- Inner part of a pool robot's lift-out lid: roofs the filter basket, holds the lid down and forms the front floor of its grip. Datum: floor, midway between the axles; y aft, z up; mm.
- Hatch in the shell: x ±109, from y −124; its rim lies between z 161.2 and 163.5.
- Basket hangs below z 160.7, on screws at x ±103.5, y −68 and 2. Wet debris: 1 kg.
- Lid skin above takes screws at x ±40: y −73.8, z 212.2 and y −45.3, z 226.7, along a line leaning 27° forward.
- The grip's floor lies at z 234 and continues on a fixed cover from about y 19.
- Two foam blocks stand on it beside the grip, between x 63 and 98.
- Opens by a pull of one hand, without tools. Trapped air must escape, or the robot won't sink.
- 30,000 a year.

Four jobs fit in one injection moulding. ABS is enough, since the lid shades it, and it is springy enough for snap catches.

A 2.5 mm plate fills the hatch with 0.3 mm to spare at each side. From it rises a hood, 124 x 106 mm at its foot, up to the grip's floor at z 234. It brings the floor to the fingers and gives the basket more room below. Its front slopes by 27° to meet the lid's screws squarely. Two 3 mm holes in its top let the air out.

Each catch is a tongue of the plate, cut free by slots and 2.4 mm thick. Its barb hooks 0.7 mm under the hatch's rim. To let go, the barb's end nearest the tongue's root must move that far too. At 12 mm from the root, that would strain the tongue by about 1.5 x 2.4 x 0.7 / 12² = 1.75 %, which ABS bears a few times, but not at every emptying. So the slots beside the tongues run aft to y −27, which puts that end 15 mm from the root. Over 15 mm the strain is 1.5 x 2.4 x 0.7 / 15² = 1.1 %, which ABS bears again and again. The barb slopes on both sides, so a pull releases it.

Four bosses, 9 mm high, take the basket's screws.

CAD program (build123d, mm):

```python
"""Lid liner."""

import functools
import math
from build123d import *
from build123d.topology import SkipClean

def tan(degrees):
    return math.tan(math.radians(degrees))


WALL = 2.5
DRAFT = 0.6
AXLE_Y, AXLE_Z = 157.5, 89
X, Y, Z = Vector(1, 0, 0), Vector(0, 1, 0), Vector(0, 0, 1)
DECK_R = 77
DECK_Z = AXLE_Z + DECK_R
LID_TILT = 27
LID_DRAW = -Y * math.sin(math.radians(LID_TILT)) + Z * math.cos(math.radians(LID_TILT))
TOE = [(0, -134, 166, 2), (35, -132, 166, 2), (76, -126, 166, 2), (109, -109, 166, 3), (128, -63, 166, 3), (130, -14, 166, 3), (131, 28, 166, 3), (133, 69, 166, 7),
       (131, 119, 166, 7), (120, 161, 168, 7), (114, 203, 157, 6), (105, 222, 131, 8), (87, 227, 122, 7), (45, 231, 112, 9), (0, 233, 105, 11)]  # x, y, z, blend
GROOVE = [(0, -125, 169, 3), (33, -123, 169, 3), (68, -114, 175, 4), (102, -95, 184, 6), (120, -61, 198, 9), (122, -14, 207, 12), (120, 24, 208, 15), (119, 70, 200, 14),
          (117, 115, 186, 10), (113, 158, 176, 6), (109, 195, 163, 5), (108, 211, 146, 7), (83, 216, 142, 11), (48, 218, 142, 15), (0, 221, 140, 18)]
BROW = [(0, -132, 186, 4), (36, -130, 187, 4), (70, -121, 194, 4), (95, -99, 211, 4), (104, -61, 230, 6), (105, -13, 240, 8), (104, 30, 239, 10), (106, 66, 227, 13),
        (107, 111, 208, 14), (107, 153, 188, 12), (107, 187, 169, 10), (103, 197, 161, 11), (85, 198, 164, 16), (45, 196, 173, 22), (0, 196, 176, 23)]
NECK = [(0, -128, 196, 7), (31, -124, 197, 7), (60, -113, 204, 7), (81, -93, 223, 9), (90, -58, 244, 9), (92, -8, 255, 8), (94, 33, 251, 9), (96, 66, 241, 12),
        (93, 91, 231, 16), (88, 109, 225, 20), (79, 120, 221, 24), (64, 130, 217, 27), (49, 135, 215, 28), (27, 138, 214, 28), (0, 138, 214, 28)]
SHOULDER = [(0, -130, 4), (34, -127, 4), (63, -115, 4), (79, -92, 5), (82, -58, 5), (82, -13, 7), (84, 33, 17), (83, 70, 23),
            (82, 93, 22), (75, 113, 18), (66, 128, 14), (54, 139, 10), (37, 149, 9), (18, 155, 8), (0, 156, 7)]  # on the crown: x, y, blend
CREST_FOOT = [(0, -120, 5), (4.5, -120, 6), (8.5, -117, 8), (8.5, -97, 8), (8, -58, 7), (9, -11, 5), (12.5, 31, 3), (12.5, 63, 3),
              (12.5, 79, 3), (12, 91, 3), (10.5, 98, 3), (8.5, 103, 3), (6, 106, 3), (3, 108, 3), (0, 109, 3)]
CREST_TOP = [(0, -129), (4.5, -129), (8, -125), (7.5, -105), (7, -64), (6.5, -11), (6, 31), (6, 62), (6, 77), (6, 87), (5.5, 92), (4.5, 96), (3.5, 99), (1.5, 101), (0, 101)]
CROWN = [(141, 3, 0, 76), (199, 4, 0.5, 34), (234, 5, 3, 16), (253.5, 5.5, 5, 7), (264.5, 5.5, 5.5, 3.5), (269, 4.5, 4.5, 1.5),
         (270, 3.5, 2, 0), (269.5, 3.5, 0, 0), (268, 3.5, 0, 0), (266, 3.5, 0, 0), (263, 3.5, 0, 0), (259, 3.5, 0, 0), (254, 3.5, 0, 0)]  # height, fall at CROWN_X, depth of the dish, height of the crest
CROWN_Y, CROWN_STEP, CROWN_X, CREST_X = -165, 30, 80, 6  # the crown's first row and their pitch; where the dish meets shoulder and crest
DOME_RIBS, DOME_HEM, DOME_HUB = 56, 6, (0, 40, 120)  # it is closed inside the deck
LEDGE_Z, LEDGE_T = DECK_Z - WALL, 2.3
HATCH_X = 109
GRIP_W = 100
GRIP_FLOOR = 234
MEDIUM = (3.5, 2.75, 3.9, 7.5)
LARGE = (4.2, 3.3, 4.6, 8.5)
BARB = 0.7
BASKET_L = 130
BASKET_Y = -53
BASKET_Z = (33, LEDGE_Z - 0.3 - WALL)
BASKET_SCREWS = [(x, y) for x in (-103.5, 103.5) for y in (-68, 2)]
HOOD_W, HOOD_L, HOOD_Y = 124, 105.9, -34.55
HOOD_VENTS = [(-25, -18), (25, -18)]
HOOD_SLOPE = Plane((0, -31, GRIP_FLOOR), x_dir=X, z_dir=LID_DRAW)
LID_SCREWS = [HOOD_SLOPE.from_local_coords((x, v, 0)) for x in (-40, 40) for v in (-48, -16)]
CATCH_Y = (-50, -27)
CATCH_T = 2.4


def sculpted(make):
    """Builds a lofted piece once, and leaves the edges of its lofts unmerged."""
    @functools.cache
    @functools.wraps(make)
    def once(*sizes):
        before, SkipClean.clean = SkipClean.clean, False
        try:
            return make(*sizes)
        finally:
            SkipClean.clean = before

    return once


def beyond(plane, gap=0.0):
    """All that lies on the side to which the plane's normal points."""
    return Solid.make_box(1400, 1400, 700, Plane(plane.from_local_coords((-700, -700, gap)), plane.x_dir, plane.z_dir))


def block(x0, x1, y0, y1, z0, z1):
    return Solid.make_box(abs(x1 - x0), abs(y1 - y0), abs(z1 - z0), Plane((min(x0, x1), min(y0, y1), min(z0, z1))))


def hermite(a, b, p, q, t):
    return a * ((1 + 2 * t) * (1 - t) ** 2) + p * (t * (1 - t) ** 2) + b * (t * t * (3 - 2 * t)) + q * (t * t * (t - 1))


def faired(rows, at):
    """The values of a table at a place between its rows, on a cubic B-spline."""
    k = min(max(int(at), 1), len(rows) - 3)
    t = at - k
    weights = ((1 - t) ** 3, 3 * t ** 3 - 6 * t * t + 4, 3 * (t + t * t - t ** 3) + 1, t ** 3)
    return [sum(w * v for w, v in zip(weights, column)) / 6 for column in zip(*rows[k - 1:k + 3])]


def on_edge(half, at):
    """A place on one of the dome's edges, which crosses the middle square."""
    before, after = [(-x, *rest) for x, *rest in (half[1], half[-2])]
    return faired([before, *half, after], at + 1)


def crown_point(x, y):
    """The dome's top, which is dished between the crest and the shoulders."""
    top, fall, dish, _ = faired(CROWN, (y - CROWN_Y) / CROWN_STEP)
    out = math.hypot(x, CREST_X) / CROWN_X
    return Vector(x, y, top - fall * (x / CROWN_X) ** 2 - dish * 4 * out * (1 - out))


def crest_point(x, y):
    return Vector(x, y, crown_point(CREST_X, y).Z + faired(CROWN, (y - CROWN_Y) / CROWN_STEP)[-1])


def rib_corners(at):
    """The corners of one of the dome's ribs, the reach of their blends, and the deck's normal at its toe."""
    toe, *flank, shoulder, foot = [on_edge(half, at) for half in (TOE, GROOVE, BROW, NECK, SHOULDER, CREST_FOOT)]
    axle = Vector(toe[0], min(toe[1], AXLE_Y), AXLE_Z)
    up = (Vector(toe[:3]) - axle).normalized()
    start = axle + up * (DECK_R - 0.1)
    inward = Vector(flank[0][:3]) - start
    inward = (inward - up * inward.dot(up)).normalized()
    corners = [start, start + (inward + up * tan(2)) * toe[3], *[Vector(p[:3]) for p in flank], crown_point(*shoulder[:2]), crown_point(*foot[:2]), crest_point(*on_edge(CREST_TOP, at))]
    return corners, [0, *[p[-1] for p in (toe, *flank, shoulder, foot)], 0], up


def on_leg(corners, k, t):
    """A place on a leg of a rib. All legs are straight but the last but one, which follows the crown."""
    a, b = corners[k:k + 2]
    p = a + (b - a) * t
    if k != len(corners) - 3:
        return p
    return crown_point(p.X, p.Y) + (a - crown_point(a.X, a.Y)) * (1 - t) + (b - crown_point(b.X, b.Y)) * t


def heading(corners, k, t):
    return (on_leg(corners, k, t + 0.01) - on_leg(corners, k, t - 0.01)) * 50


def sunk_rib(at, wall):
    """A rib's corners so far under the skin, and how much of each leg's two ends the blends take."""
    corners, reach, up = rib_corners(at)
    ahead, behind = rib_corners(at + 1e-4)[0], rib_corners(at - 1e-4)[0]
    sunk, blends = [corners[0] - up * 1.1 * wall], [[0, 0]]
    for k in range(1, len(corners) - 1):
        before, after = heading(corners, k - 1, 1).normalized(), heading(corners, k, 0).normalized()
        a, b = [(ahead[k] - behind[k]).cross(way).normalized() for way in (before, after)]
        shift = (a + b) * (-wall / (1 + a.dot(b)))
        sunk.append(corners[k] + shift)
        blends[-1][1] = max(blends[-1][1] + shift.dot(before), 0.6)
        blends.append([max(reach[k] - shift.dot(after), 0.6), reach[k + 1]])
    top = X.cross(crest_point(0, corners[-1].Y + 1) - crest_point(0, corners[-1].Y - 1)).normalized()
    return [*sunk, corners[-1] - (b + top) * (wall / (1 + b.dot(top)))], blends


def dome_rib(at, wall):
    """One rib, from the deck to the crest: the points of its blends and legs, by turns."""
    corners, blends = sunk_rib(at, wall)
    start, lead, bands = corners[0], heading(corners, 0, 0), []
    for k in range(1, len(blends)):
        long = ((corners[k + 1] - corners[k]).length ** 4 + (sum(blends[k]) / 0.88) ** 4) ** 0.25  # so that the blends leave some of the leg over
        t0, t1 = blends[k][0] / long, 1 - blends[k][1] / long
        (a, p), (b, q) = [(on_leg(corners, k, t), heading(corners, k, t)) for t in (t0, t1)]
        bands += [(start, a, lead * 2, p * 2 * t0), (a, b, p * (t1 - t0), q * (t1 - t0))]
        start, lead = b, q * (1 - t1)
    return [[hermite(*band, n / 5) for n in range(6)] for band in bands]


@functools.cache
def dome(wall):
    """The robot's whole domed top, whose front is the lid, so far under the skin, lofted band by band."""
    def ring(points):
        return Wire([Edge.make_spline(list(points), [X * points[1].X, -X * points[-2].X], parameters=list(range(len(points))), scale=False)])

    ribs = [dome_rib(k * (len(TOE) - 1) / DOME_RIBS, wall) for k in range(DOME_RIBS + 1)]
    bands = [[ring(points) for points in zip(*band)] for band in zip(*ribs)]
    toe, top = bands[0][0], bands[-1][-1].edge()
    hem = toe.translate(-Z * DOME_HEM)
    side = [Shell.make_loft(rings).face() for rings in bands] + [Shell.make_loft([hem, end], ruled=True).face() for end in (toe, Vertex(*DOME_HUB))]
    skin = Shell([*side, *[f.mirror(Plane.YZ) for f in side], Face.make_surface_from_curves(top, top.mirror(Plane.YZ))])
    solid = Solid(skin)
    return solid if solid.volume > 0 else Solid(-skin)


def pin(at, way, d, length, draft=DRAFT):
    """A round hole or peg, d across where it starts, that narrows on its way."""
    plane = Plane(at, z_dir=way)
    return Solid.make_cone(d / 2, d / 2 - length * tan(draft), length, plane) if draft else Solid.make_cylinder(d / 2, length, plane)


def boss(top, way, d, length):
    """A boss, d across at its top, that widens on its way to the wall."""
    return pin(top, way, d, length, -DRAFT)


def slab(at, way, w, h, length, r=0.0, draft=DRAFT, across=X):
    """A rib, pad or pocket of w by h where it starts, that narrows on its way, or widens with a negative draft."""
    if draft < 0:
        more = length * tan(-draft)
        return slab(Vector(at) + way * length, -way, w + 2 * more, h + 2 * more, length, r and r + more, -draft, across)
    with BuildPart() as pad:
        with BuildSketch():
            RectangleRounded(w, h, r) if r else Rectangle(w, h)
        extrude(amount=length, taper=draft)
    return pad.part.solid().moved(Plane(at, x_dir=across, z_dir=way).location)


def outline(points, plane=Plane.XY):
    return Face(Wire.make_polygon([plane.from_local_coords(p) for p in points]))


def section(*points):
    """Half a section (radius, height), to revolve about z."""
    return outline(points, Plane.XZ)


def hood(inset):
    base = BASKET_Z[1] - inset
    shape = slab((0, HOOD_Y, base), Z, HOOD_W - 2 * inset, HOOD_L - 2 * inset, GRIP_FLOOR - inset - base, 10 - inset)
    return shape.cut(beyond(HOOD_SLOPE, -inset))


@sculpted
def make_lid_liner():
    """The basket's roof, and the front half of the grip pocket."""
    low, top, edge = BASKET_Z[1], BASKET_Z[1] + WALL, HATCH_X - 0.3
    with BuildPart() as liner:
        with BuildSketch(Plane.XY.offset(low)):
            with Locations((0, BASKET_Y + 1.5)):
                RectangleRounded(2 * edge, BASKET_L + 10, 6)
            with Locations(*[(s * (edge - CATCH_T - 1.2), sum(CATCH_Y) / 2) for s in (-1, 1)]):  # slots that free the two catches
                Rectangle(2.4, CATCH_Y[1] - CATCH_Y[0], mode=Mode.SUBTRACT)
            with Locations(*[(s * (edge - 1), CATCH_Y[0] + 1) for s in (-1, 1)]):
                Rectangle(2 * CATCH_T, 2, mode=Mode.SUBTRACT)
        extrude(amount=WALL)
        add(hood(0))
        add(hood(WALL), mode=Mode.SUBTRACT)
        catch = LEDGE_Z - LEDGE_T - 0.1
        for s in (-1, 1):
            barb = [(edge - 2, low + 0.5), (edge - 1.9, catch - 4), (edge - 0.2, catch - 4), (edge + 0.3 + BARB, catch - 1.4), (edge + 0.3 + BARB, catch - 0.5), (edge, catch + 0.2), (edge, low + 0.5)]
            add(Solid.extrude(outline([(s * x, z) for x, z in barb], Plane.XZ.offset(-CATCH_Y[0] - 2)), Y * 6))
            add(block(s * (edge - CATCH_T), s * edge, CATCH_Y[0] + 2, CATCH_Y[1] + 12, low - WALL, low))  # stiffens the catch
        add([boss((x, y, top + 9), -Z, MEDIUM[3] - 0.5, 9) for x, y in BASKET_SCREWS])
        add([pin((x, y, low), Z, MEDIUM[1], 12, 0.5) for x, y in BASKET_SCREWS], mode=Mode.SUBTRACT)
        add([slab(p - LID_DRAW * (WALL / 2) + Z * 5, -Z, LARGE[2], 5.4, 10, 2.2, 0) for p in LID_SCREWS], mode=Mode.SUBTRACT)
        add([pin((x, y, GRIP_FLOOR + 1), -Z, 3, WALL + 2, 0) for x, y in HOOD_VENTS], mode=Mode.SUBTRACT)  # let the air out, so that the robot sinks
        rear = HOOD_Y + HOOD_L / 2 - 0.7
        fence = slab((0, rear - 3, GRIP_FLOOR - 0.5), Z, GRIP_W + 9.6, 46, 40, 8).cut(slab((0, rear - 3, GRIP_FLOOR - 1), Z, GRIP_W + 4.4, 40.8, 42, 5.5, -DRAFT))
        add(fence.cut(block(-90, 90, rear - 0.2, 90, 0, 300)) & dome(WALL + 0.5))
    return liner.part


def ring(bore, outside, thick):
    with BuildPart() as washer:
        revolve(section((bore / 2, 0), (outside / 2, 0), (outside / 2, thick), (bore / 2, thick)), Axis.Z)
    return washer.part


result = make_lid_liner()
```
